Two air channels cross the inside of an end cover on a rotary table, and this part closes them off from the cylinders. It lies on the floor of a recess 75.8 x 36.5 mm overall, over a rubber seal, and a gasket presses on its other face. With y from the centreline and z from the base, air passes through at (-32.5, 37.5), (10.5, 26.5), (32.5, 37.5) and (-13, 15), in 3 mm channels. M3 threads wait in the cover at (16.5, 26.5) and (-19, 15). The gasket openings leave it unsupported over 26 mm circles at y ±19, z 22, with up to 0.6 MPa behind it. A piston may land on the exposed face if a stop is set wrongly. One goes into each of 3,000 units a year.

A flat part with one outline is cheapest cut by laser, here from 3 mm 5052-H32 sheet, then tumbled and anodised.

Taken as a disc simply supported on a 26 mm circle with the full 0.6 MPa on it, the sheet sees 1.24 x 0.6 x 13² / 3² = 14 MPa. It bows by less than 0.01 mm, so the seal behind keeps its squeeze.

The outline follows the recess with 0.2 mm of play, which locates the holes over the channels. The four air holes are 3 mm, equal to the sheet thickness and to the channels, so they neither throttle the air nor ask for a finer cut than the laser makes cleanly.

The two screw holes are 3.4 mm and countersunk to 7.1 mm. A 6.72 mm M3 head then lies about 0.2 mm below the face, and a piston that overruns lands on the plate and not on the screws.

The part in CadQuery (millimetres):

```python
"""Crossover plate, drawn flat: x is the cover's y and y its z, from the same centreline and base. The face toward the cylinders lies at z = 0."""

from math import atan2, degrees, hypot
import cadquery as cq

BORE_Y = 19
BORE_Z = 22
AIR, AIR_Y, AIR_Z = 3, 32.5, 37.5  # lengthwise air passages
BORES = [(side * BORE_Y, BORE_Z) for side in (-1, 1)]
PASSAGES = [(side * AIR_Y, AIR_Z) for side in (-1, 1)]
GASKET_BEAD = 2.2
GASKET_BORE = 26
GASKET_LOBE = 10
GASKET_WAIST = 26
GASKET_FILLET = 3
GASKET_PLAY = 0.4  # leaves the beads room to spread
PLATE_T = 3
PLATE_PLAY = 0.2
PLATE_HOLE = 3.4
PLATE_SINK = 7.1  # the heads lie under the face, on which a piston lands if a stop is set wrongly
HIGH_Z = 26.5
LOW_Z = 15
DOWN_Y = 27.5
CROSSINGS = [[PASSAGES[0], (-23, HIGH_Z), (10.5, HIGH_Z)],  # each passage to the other bore
             [PASSAGES[1], (DOWN_Y, 31.75), (DOWN_Y, 19.5), (23, LOW_Z), (-13, LOW_Z)]]
PLATE_SCREWS = [(16.5, HIGH_Z), (-BORE_Y, LOW_Z)]


def gasket_outline(thickness, grow=0):
    """A band round both bores, with a lobe round each air passage."""
    band = GASKET_BORE / 2 + GASKET_BEAD + grow
    lobe = GASKET_LOBE + 2 * grow
    outline = (
        cq.Workplane("XY")
        .center(0, BORE_Z)
        .rect(2 * BORE_Y, GASKET_WAIST + 2 * grow)
        .extrude(thickness)
    )
    for bore, passage in zip(BORES, PASSAGES):
        dx, dy = passage[0] - bore[0], passage[1] - bore[1]
        outline = outline.union(cq.Workplane("XY").center(*bore).circle(band).extrude(thickness))
        outline = outline.union(
            cq.Workplane("XY")
            .center(bore[0] + dx / 2, bore[1] + dy / 2)
            .slot2D(hypot(dx, dy) + lobe, lobe, degrees(atan2(dy, dx)))
            .extrude(thickness)
        )

    def hollow(edge):
        c = edge.Center()
        return hypot(abs(c.x) - BORE_Y, c.y - BORE_Z) < band + 1 and abs(c.y - BORE_Z) > 1

    return outline.edges("|Z").filter(hollow).fillet(GASKET_FILLET - grow)


plate = gasket_outline(PLATE_T, GASKET_PLAY - PLATE_PLAY).cut(
    cq.Workplane("XY")
    .pushPoints([route[end] for route in CROSSINGS for end in (0, -1)])
    .circle(AIR / 2)
    .extrude(PLATE_T)
)

# the screws enter from below; on the YX plane the coordinates are swapped
result = (
    plate.copyWorkplane(cq.Workplane("YX"))
    .pushPoints([(y, x) for x, y in PLATE_SCREWS])
    .cskHole(PLATE_HOLE, PLATE_SINK, 90)
)
```
